A small gear motor opens the cabin door of a delivery robot through a crank. This piece joins the crank to the door's lower arm.

Both ends turn on brass sleeves 7.97 mm across. Their centres are 126.5 mm apart and their axes upright. With the crank's top face as datum, the arm's underside lies 5 mm above it, and each sleeve leaves 5 mm of free length. During the swing a frame post comes within about 13 mm of the line between the centres.

The motor's clutch limits the working force to about 135 N, push or pull. The worst case is a guest leaning on the open door, which pulls with 455 N. The door works all day, indoors and dry, and should not rattle. Quantity: 2,000 a year.

All forces run along the line between two pins, so a straight flat bar does it. I laser-cut it from 4 mm mild steel and plate it with zinc. Of the 5 mm between crank and arm, that leaves 1 mm of play, so the link cannot bind.

A laser edge is too rough to run on, so both eyes are drilled and reamed to 8.05 mm. With the sleeves that gives 0.08 mm of play, little enough to keep the door from rattling.

The bar is 16 mm wide with round ends. It stays about 5 mm clear of the post and leaves 4 mm of steel on each side of an eye. The weakest section is (16 - 8.05) x 4 = 32 mm², so 455 N gives 14 MPa. In push, a bar this short buckles only at about 11 kN.

CAD program (CadQuery, mm):

```python
"""Link."""

import math
import cadquery as cq

HINGE = (-177, -113)
ARM_ANGLE = 59
LINK_PIN_R = 52
CRANK_R = 55
CRANK_ANGLE = 135
DOOR_MOTOR_AT = (-104, 19)


def polar(r, degrees, about=(0, 0)):
    return about[0] + r * math.cos(math.radians(degrees)), about[1] + r * math.sin(math.radians(degrees))


LINK_PIN, CRANK_PIN = polar(LINK_PIN_R, ARM_ANGLE, HINGE), polar(CRANK_R, CRANK_ANGLE, DOOR_MOTOR_AT)
LINK_L = math.dist(LINK_PIN, CRANK_PIN)
LINK_T = 4
LINK_W = 16
LINK_EYE = 8.05

result = (
    cq.Workplane("XY")
    .center(LINK_L / 2, 0)
    .slot2D(LINK_L + LINK_W, LINK_W)
    .pushPoints([(-LINK_L / 2, 0), (LINK_L / 2, 0)])
    .circle(LINK_EYE / 2)
    .extrude(LINK_T)
)
```
